This part holds a 52 kg milling spindle on a robot's tool flange. On the flange side it meets a 172 mm ring, 22 mm in front of the flange, with a 100 mm spigot, a 10 mm pin and six M10 screws on a 125 mm circle; these are driven from the holder's side. The spindle's axis crosses the flange's axis 265 mm out, at 60° to it. Its 170 mm body slides in from the tool end, and its own flange (eight M8 on 194 mm) seats 100 mm beyond the crossing. Cutting loads the burr's tip, 462 mm beyond the crossing, with up to 3.6 kN. The spindle's leads need a clamp. Water runs everywhere. 100 a year.

A tilted barrel on a short neck, hollow and stiff, suits a cored sand casting in ductile iron. Machining is then limited to the two seats, the face under the M10 heads, a clamp pad and holes.

The neck starts as wide as the ring and widens to blend into the 218 mm barrel, with 8 mm walls. Its flange, 14 mm thick, turns inward, so nothing sticks out past the ring. The M10 screws therefore go in from inside, through a 100 × 72 mm window in the neck's underside.

That window is the weak place. The burr's 3.6 kN acts on a lever of about 600 mm: 2.2 kNm, or about 25 MPa beside the opening, which is low for this iron.

Only the front 52 mm of the barrel is bored to 170 mm. Behind that the bore is wider, so the spindle slides in freely. Water that gets into this room leaves by two 10 mm holes. One lies just above the seat, but can't empty the room alone: on the neck's side the neck's hollow cuts into the seat, down to 67 mm beyond the crossing, which leaves 33 mm of seat there. With the spindle pointing straight down, water would stand in this pocket up to 21 mm deep, below the hole. The second hole therefore goes through the barrel's wall in the middle of the neck's side, 68 mm beyond the crossing. Its lower edge, at 73 mm, lies below the pocket's lowest point. It opens into the seat, where its edge is deburred, and 27 mm of seat remain below it.

The part in CadQuery (millimetres):

```python
"""Spindle holder."""

import math
import cadquery as cq

SPINDLE_X, SPINDLE_ANGLE = 265, 60
STOCK = 4  # on cast faces that are machined
OVER = 2 * STOCK  # the same with its draft
LEAD_IN = 0.8
PITCH = {3: 0.5, 4: 0.7, 5: 0.8, 6: 1, 8: 1.25, 10: 1.5, 12: 1.75, 16: 2, 18: 1.5, 20: 2.5, 24: 3}
CLEARANCE = {3: 3.4, 4: 4.5, 5: 5.5, 6: 6.6, 8: 9, 10: 11, 12: 13.5, 16: 17.5, 20: 22, 24: 26}
TOOL_RING = (125, 6, 10)  # pcd, count, m
ADAPTER_D, ADAPTER_T = 172, 22
HOLDER_ROWS = [
    (ADAPTER_T - STOCK, -86, 86, -86, 86, 2.05),
    (80, -89, 85, -89, 89, 2.05),
    (145, -97, 76, -95, 95, 2.05),
    (205, -108, 62, -103, 103, 2.05),
    (SPINDLE_X, -110, 54, -106, 106, 2.05),
]  # the neck, as (x, z0, z1, y0, y1, fullness)
HOLDER_WALL, HOLDER_FLANGE_T, HOLDER_PILOT = 8, 14, 100  # its flange is turned inward
BARREL_D, BARREL_LENGTH, SPINDLE_D, SPINDLE_RING = 218, 200, 170, (194, 8, 8)
LEAD_CLAMP_SPAN, LEAD_CLAMP_Z, LEAD_CLAMP_TURN = 72, -60, 10
BARREL = cq.Location((SPINDLE_X, 0, 0), (0, 1, 0), 90 + SPINDLE_ANGLE)
UPRIGHT = cq.Location((0, 0, 0), (1, 0, 0), 90)  # stands a plane's y axis up along its normal
WAYS = {"+X": (1, 0, 0), "-X": (-1, 0, 0), "+Y": (0, 1, 0), "-Y": (0, -1, 0), "+Z": (0, 0, 1), "-Z": (0, 0, -1)}
CENTRE = [(0, 0)]


def facing(way, x=0, y=0, z=0):
    """The place at a point that looks along an axis."""
    x_dir = cq.Vector(0, 1, 0) if "X" in way else cq.Vector(1, 0, 0)
    return cq.Location(cq.Plane(cq.Vector(x, y, z), x_dir, cq.Vector(*WAYS[way])))


def polar(r, angle):
    return r * math.cos(math.radians(angle)), r * math.sin(math.radians(angle))


def circle(ring):
    """The holes of a bolt ring, half a step off the x axis."""
    pcd, count, _ = ring
    return [polar(pcd / 2, (k + 0.5) * 360 / count) for k in range(count)]


def radial(angle, r, z, at):
    """The place that looks outward at an angle about another one's normal."""
    return at * cq.Location((0, 0, 0), (0, 0, 1), angle) * facing("+X", r, 0, z)


def turned(points, at=cq.Location()):
    """Revolves a half section (r, z) about the normal."""
    return cq.Workplane(cq.Plane(at * UPRIGHT)).polyline(points).close().revolve(360, (0, 0), (0, 1))


def rods(d, z0, z1, at, spots=CENTRE):
    return cq.Workplane(cq.Plane(at)).workplane(offset=z0).pushPoints(spots).circle(d / 2).extrude(z1 - z0)


def oblong(length, width, radius):
    return cq.Sketch().rect(length, width).vertices().fillet(radius).reset()


def pad(length, width, at, depth, flare=6):
    """A cast pad with stock on its face, which widens toward the wall that it stands on."""
    return (
        cq.Workplane(cq.Plane(at))
        .placeSketch(
            oblong(3, 3, 1).moved(cq.Location((0, 0, STOCK + 2))),
            oblong(length, width, 16).moved(cq.Location((0, 0, STOCK))),
            oblong(length + 2 * flare, width + 2 * flare, 16 + flare).moved(cq.Location((0, 0, -depth))),
        )
        .loft(ruled=True)
    )


def cored(d, z0, z1, at):
    """A cored hole, with the print that stands out of the casting."""
    return turned([(0, z0), (d / 2, z0), (d / 2, STOCK - 1), (d / 2 - 0.02 * z1, z1), (0, z1 + 0.03 * d)], at)


def seat(d, depth, at):
    """A fitted bore with a lead-in."""
    r = d / 2
    return turned([(0, -depth), (r, -depth), (r, -LEAD_IN), (r + LEAD_IN, 0), (0, 0)], at)


def tapped(m, depth, at, spots):
    """Blind threaded holes, with the core drilled deeper."""
    r, core, beyond = m / 2, (m - PITCH[m]) / 2, 3 * PITCH[m]
    tool = turned([(0, 0), (0, -depth - beyond - 0.36 * core), (core, -depth - beyond), (core, -depth), (r, -depth), (r, 0)]).val()
    return cq.Workplane(cq.Plane(at)).pushPoints(spots).eachpoint(lambda loc: tool.moved(loc), True)


def section(x, y0, y1, z0, z1, n):
    """The outline across X at x. n: 2 an ellipse, 6 nearly square. Both halves lean in from the parting by the draft."""
    y, half, mid, edges = (y0 + y1) / 2, (y1 - y0) / 2, (z0 + z1) / 2, []
    for high in (z1 - mid, z0 - mid):
        lean = math.tan(math.radians(2)) * abs(high)
        turns = [k * math.pi / 400 for k in range(401)]
        rise = [abs(math.sin(t)) ** (2 / n) if 0 < k < 400 else 0 for k, t in enumerate(turns)]
        fine = [
            cq.Vector(x, y + (half - lean * r) * math.copysign(abs(math.cos(t)) ** (2 / n), math.cos(t)), mid + high * r)
            for t, r in zip(turns, rise)
        ]
        run = [0]
        for a, b in zip(fine, fine[1:]):
            run.append(run[-1] + (b - a).Length)
        points = [fine[0]]
        for k in range(1, 12):
            s = run[-1] * k / 12
            i = max(j for j, length in enumerate(run) if length <= s)
            points.append(fine[i] + (fine[i + 1] - fine[i]) * ((s - run[i]) / (run[i + 1] - run[i])))
        points.append(fine[-1])
        ways = [cq.Vector(0, -lean, way * high).normalized() * (run[-1] / 12) for way in (1, -1)]
        edges.append(cq.Edge.makeSpline(points, ways, parameters=list(range(13)), scale=False))
    return cq.Wire.assembleEdges(edges)


def even(rows, count=24):
    """Rows at even steps, on curves that pass through the given ones and never overshoot them."""
    steps = [b[0] - a[0] for a, b in zip(rows, rows[1:])]
    rates = [[(v - u) / h for u, v in zip(a, b)] for a, b, h in zip(rows, rows[1:], steps)]
    slopes = [
        rates[0],
        *([2 * p * q / (p + q) if p * q > 0 else 0 for p, q in zip(a, b)] for a, b in zip(rates, rates[1:])),
        rates[-1],
    ]
    out = []
    for i in range(count):
        s, k = i * sum(steps) / (count - 1), 0
        while k < len(steps) - 1 and s > steps[k]:
            s, k = s - steps[k], k + 1
        t, h = s / steps[k], steps[k]
        out.append([
            (1 + 2 * t) * (1 - t) ** 2 * a + t * (1 - t) ** 2 * h * p + t * t * (3 - 2 * t) * b + t * t * (t - 1) * h * q
            for a, b, p, q in zip(rows[k], rows[k + 1], slopes[k], slopes[k + 1])
        ])
    return out


def body(rows, wall=0):
    """A smooth solid along X through rows; with a wall, the room inside it."""
    wires = [section(x, y0 + wall, y1 - wall, z0 + wall, z1 - wall, n) for x, y0, y1, z0, z1, n in even(rows)]
    return cq.Workplane(obj=cq.Solid.makeLoft(wires).moved(UPRIGHT))


HOLDER_FACE = facing("-X", ADAPTER_T)
HOLDER_HEADS = facing("+X", ADAPTER_T + HOLDER_FLANGE_T)
SPINDLE_SEAT = BARREL * cq.Location((0, 0, BARREL_LENGTH / 2))
HOLDER_WINDOW, HOLDER_WINDOW_SIZE = facing("-Z", 100, 0, -60), (100, 72)  # the flange's screws go in through it
LEAD_PAD = BARREL * facing("+Y", 0, BARREL_D / 2 + 6, LEAD_CLAMP_Z) * cq.Location((0, 0, 0), (0, 0, 1), -90 - LEAD_CLAMP_TURN)
HOLDER_DOWEL = [(-TOOL_RING[0] / 2, 0)]
BARREL_DRAIN = radial(90, BARREL_D / 2, 41, BARREL)  # water leaves the room round the spindle just above its seat
POCKET_DRAIN = radial(0, BARREL_D / 2 + 1, 68, BARREL)  # and at the lowest point of the neck's hollow, which cuts into the seat


def holder_skin():
    half, r = BARREL_LENGTH / 2, BARREL_D / 2
    rim = (BARREL * cq.Location((0, 0, -half))).toTuple()[0]
    barrel = (
        turned([(0, -half - 4), (r, -half), (r, half + STOCK), (0, half + STOCK + 3)], BARREL)
        .edges(cq.selectors.NearestToPointSelector(rim))
        .fillet(8)
    )
    return (
        body(HOLDER_ROWS)
        .cut(rods(BARREL_D - 20, -half - 60, -half + 5, BARREL))
        .union(barrel)
        .union(pad(38, 94, LEAD_PAD, 22, 4))
    )


def holder_room():
    half, r = BARREL_LENGTH / 2, SPINDLE_D / 2
    window = cq.Workplane(cq.Plane(HOLDER_WINDOW)).placeSketch(oblong(*HOLDER_WINDOW_SIZE, 30)).extrude(90, taper=2)
    bore = turned(
        [
            (0, -half - 66),
            (r + 3, -half - 60),
            (r + 3, -half + 10),
            (r + 13, -half + 20),
            (r + 13, half - 60),
            (r - STOCK, half - 46),
            (r - STOCK, half + 60),
            (0, half + 66),
        ],
        BARREL,
    )
    return (
        body(HOLDER_ROWS, HOLDER_WALL)
        .intersect(rods(2 * BARREL_D, STOCK, SPINDLE_X - 70, HOLDER_HEADS))
        .cut(rods(BARREL_D - 2, -half - 70, -half + 22, BARREL))
        .union(cored(HOLDER_PILOT - 2 * STOCK, -30, 60, HOLDER_FACE))
        .union(window)
        .union(bore)
    )


holder = holder_skin().cut(holder_room())

# adapter face, pilot, screws and dowel
holder = (
    holder.cut(rods(ADAPTER_D + 14, 0, OVER, HOLDER_FACE), clean=False)
    .cut(seat(HOLDER_PILOT, HOLDER_FLANGE_T + STOCK + 1, HOLDER_FACE), clean=False)
    .cut(rods(CLEARANCE[TOOL_RING[2]], -HOLDER_FLANGE_T, 0, HOLDER_FACE, circle(TOOL_RING)), clean=False)
    .cut(rods(10, -HOLDER_FLANGE_T, 0, HOLDER_FACE, HOLDER_DOWEL), clean=False)
)

# clamp pad and its screws
clamp_pad = cq.Workplane(cq.Plane(LEAD_PAD)).placeSketch(oblong(52, 110, 11)).extrude(OVER)
clamp_spots = [(0, LEAD_CLAMP_SPAN / 2), (0, -LEAD_CLAMP_SPAN / 2)]
holder = holder.cut(clamp_pad).cut(tapped(8, 14, LEAD_PAD, clamp_spots), clean=False)

# seat of the adapter screws
holder = holder.cut(rods(145, 0, 6, HOLDER_HEADS), clean=False)

# spindle face, seat and screws, and the drains
holder = (
    holder.cut(rods(BARREL_D + 10, 0, OVER, SPINDLE_SEAT), clean=False)
    .cut(seat(SPINDLE_D, 52, SPINDLE_SEAT), clean=False)
    .cut(tapped(SPINDLE_RING[2], 18, SPINDLE_SEAT, circle(SPINDLE_RING)), clean=False)
    .cut(rods(10, -21, 0, BARREL_DRAIN), clean=False)
    .cut(rods(10, -26, 0, POCKET_DRAIN), clean=False)
)

result = holder
```
